Inside a vacuum chamber a hot plate at up to 400 °C stands over a floor at 150 °C, with a thin heat shield half-way. Three M4 screws, on a circle of 104 mm, run down through plate and shield into the floor. Round each screw two identical supports, one above the other, keep both gaps at 8 mm and let as little heat through as possible. Plate and wafer stage weigh about 34 N; the plate slides on its supports by about 0.35 mm as it heats. Its holes are 5.5 mm. Reactive vapours and water vapour pass by, and nothing may give off gas. The need is 180 a year.

Heat and vacuum rule out plastics, and metal conducts too well. Machinable glass-ceramic stands 400 °C, gives off almost no gas and can be turned with ordinary tools, so 180 a year need no firing or moulds.

The post is a plain sleeve, 12 mm outside, 4.5 mm inside and 8 mm high. Its section is 97 mm². Through two posts in series, with a conductivity of about 1.5 W/m·K, 250 K drives 1.5 x 97e-6 x 250 / 0.016 = 2.3 W. Stainless steel would pass about ten times that.

The 12 mm diameter leaves a ring more than 3 mm wide round the plate's 5.5 mm hole, so the plate still rests fully after sliding 0.35 mm. The load is pure compression, which suits a brittle material. Flat ends without steps leave no notch for a crack.

The model, in CadQuery:

```python
"""Stage post."""

import cadquery as cq

CLEAR = {3: 3.4, 4: 4.5, 5: 5.5, 6: 6.6, 8: 9, 12: 12.5}
POST_D = 12
POST_H = 8

outer = POST_D
inner = CLEAR[4]
high = POST_H

result = cq.Workplane("XY").circle(outer / 2).circle(inner / 2).extrude(high)
```
